Please design the front panel of the robot's tower. It closes the tower's front opening and carries the touch screen and two buttons. Datum: tower centreline, lift axis, floor; front is -y.

The tower's face leans back 9° above a bend at (y -174, z 477), radius 130 mm, and below it runs forward at 26° to the level, as far as y = -304. From side to side it is crowned: this side view swings about an axis 2400 mm behind the bend, which leans back 36° from the upright. The face's half-width falls from 161 mm at z = 350 to 108 mm at z = 897, with edges rounded to 11 mm. The opening starts 32 mm inside those edges and runs out at the top. A lid begins at z = 897, with its front edge at y = -108.

The screen's bracket has M4 threads at x = ±18, z = 750 and 884. With the screen it weighs about 1.4 kg, 70 mm out. Its cable and plug enter at x = 0, z = 776. The buttons have 19 mm barrels, at x = ±72, y = -257. Drips, dust. 150 a year.

The panel is one sheet that follows the bend in the tower's face, so there is no joint at the bend to face the drips. It is vacuum formed in ABS with a 3 mm wall, routed, drilled, painted and bonded on.

The tool is tilted so that the sheet is drawn 36° above the level. The upper face then lies 27° off square to the draw and the apron 28°, so both form evenly and nothing is steep.

The edge runs 12 mm inside the tower's edges, just clear of their 11 mm rounding. With the opening at 32 mm, that leaves a bonding land 20 mm wide down the sides and along the foot. The top stops at about z = 896, 1 mm under the lid. There the opening has no land, and the trimmed edge falls inward to z = 894. Left bare, it would lead drips off the lid into the tower through a gap of 1 to 3 mm, which the crown widens to 4 mm at the ends. So before the screen goes on, the gap is filled with a bead of elastic sealant along the panel's whole top edge, up against the lid's front edge. The bead is smoothed to fall forward, and drips run off down the panel's face.

Four 4.5 mm holes take the bracket's screws from behind. They are 134 mm apart in height, so the screen's weight pulls on the upper pair with only 1.4 × 9.81 × 70/134 = 7 N. The buttons get 19.2 mm holes and the cable a 20 mm one.

CAD program (build123d, mm):

```python
"""Black front."""

import functools
import math
from build123d import *

def sin(degrees):
    return math.sin(math.radians(degrees))


def cos(degrees):
    return math.cos(math.radians(degrees))


def tan(degrees):
    return math.tan(math.radians(degrees))


def four(x, y, at=(0, 0)):
    """The corners of a pattern, x and y to each side of a point."""
    return [(at[0] + i * x, at[1] + k * y) for i in (-1, 1) for k in (-1, 1)]


UP = (0, 0, 1)
DOWN = (0, 0, -1)
RIGHT = (1, 0, 0)
BACK = (0, 1, 0)
CLEAR = {3: 3.4, 4: 4.5, 5: 5.5, 6: 6.6, 8: 9}
WALL, BOND = 3, 0.2
TOWER_Z, TOWER_TOP, TOWER_FOOT_HALF, TOWER_TOP_HALF = 350, 897, 161, 108
TOWER_NOSE = -304
NOSE_R = 52
KNEE = (-174, 477)
KNEE_R = 130
FRONT_LEAN = 9
APRON_SLOPE = 26
CROWN = 2400  # the front is crowned for draft
FRONT_DRAW = 36  # the black front is drawn and trimmed from this far above the level
FRONT_MARGIN = 12
BUTTON_X, BUTTON_Y, BUTTON_D = 72, -257, 19
MOUNT_SCREWS = four(18, 67, (0, 817))
SCREEN_PORT_Z = 776
HANGING = (Align.CENTER, Align.CENTER, Align.MAX)
CUT = Mode.SUBTRACT


def facing(point, way=UP, across=None):
    """A place whose z points the given way."""
    z = Vector(way).normalized()
    x = Vector(across or (RIGHT if abs(z.X) < 0.9 else BACK))
    return Location(Plane(origin=point, z_dir=z, x_dir=x - z * x.dot(z)))


def sunk(places, depth):
    return [place * Pos(0, 0, -depth) for place in places]


def drill(d, depth, places):
    with Locations(*places):
        Cylinder(d / 2, depth, align=HANGING, mode=CUT)


def spot_on(body, start, way):
    """Where a line from outside meets a body; z points out of its surface there."""
    point, normal = min(body.find_intersection_points(Axis(start, way)), key=lambda hit: (hit[0] - Vector(start)).length)
    return facing(point, normal if normal.dot(Vector(way)) < 0 else -normal)


def tower_half(z):
    return TOWER_FOOT_HALF + (z - TOWER_Z) * (TOWER_TOP_HALF - TOWER_FOOT_HALF) / (TOWER_TOP - TOWER_Z)


def make_crowned(points, knee, inset, axis):
    """A side view (y, z), swung a little to each side about a far axis."""
    with BuildSketch(Plane.YZ) as view:
        Polygon(*points, align=None)
        if knee:
            fillet(view.vertices().sort_by_distance((*KNEE, 0))[0], knee)
        if inset:
            offset(amount=-inset, kind=Kind.INTERSECTION)
    with BuildPart() as solid:
        revolve(view.sketch.face().rotate(axis, -8), axis, 16)
    return solid.part


@functools.cache
def front_side(inset=0):
    """All that lies behind the tower's swept front."""
    (y, z), top, low = KNEE, TOWER_TOP + 100, TOWER_Z - 100
    points = [(y + (top - z) * tan(FRONT_LEAN), top), KNEE, (y - 200, z - 200 * tan(APRON_SLOPE)), (y - 200, low), (350, low), (350, top)]
    return make_crowned(points, KNEE_R, inset, Axis((0, y + CROWN * cos(FRONT_DRAW), z - CROWN * sin(FRONT_DRAW)), (0, sin(FRONT_DRAW), cos(FRONT_DRAW))))


FRONT_WAY = Vector(0, -cos(FRONT_DRAW), sin(FRONT_DRAW))


def front_outline(margin, top):
    """The swept front inside a margin, seen the way that it is drawn."""
    view = Plane((0, *KNEE), RIGHT, FRONT_WAY)
    (y, z), nose = KNEE, TOWER_NOSE + margin + 2
    side = [(y + (top - z) * tan(FRONT_LEAN), top), KNEE, (nose, z - (y - nose) * tan(APRON_SLOPE))]
    half = [(tower_half(p[1]) - margin, view.to_local_coords(Vector(0, *p)).Y) for p in side]
    with BuildSketch(view) as outline:
        Polygon(*half[::-1], *[(-u, v) for u, v in half], align=None)
        low, knee, _ = outline.vertices().group_by(Axis.Y)
        fillet(low + knee, NOSE_R - margin)
    return outline.sketch


@functools.cache
def button_spots():
    return [spot_on(front_side(), (s * BUTTON_X, BUTTON_Y, TOWER_TOP), DOWN) for s in (-1, 1)]


def front_place(x, z):
    """On the plane that touches the tower's upper front."""
    return facing((x, KNEE[0] + (z - KNEE[1]) * tan(FRONT_LEAN), z), (0, -cos(FRONT_LEAN), sin(FRONT_LEAN)))


SKIN = WALL + BOND  # how far the black front stands out

with BuildPart() as front:
    extrude(front_outline(FRONT_MARGIN, TOWER_TOP - WALL), amount=300, dir=FRONT_WAY)  # a bead of sealant closes the top edge to the lid
    add(front_side(-SKIN), mode=Mode.INTERSECT)
    add(front_side(-BOND), mode=CUT)
    drill(BUTTON_D + 0.2, 10, sunk(button_spots(), -6))
    drill(CLEAR[4], 10, sunk([front_place(x, z) for x, z in MOUNT_SCREWS], -6))
    drill(20, 10, sunk([front_place(0, SCREEN_PORT_Z)], -6))

result = front.part
```
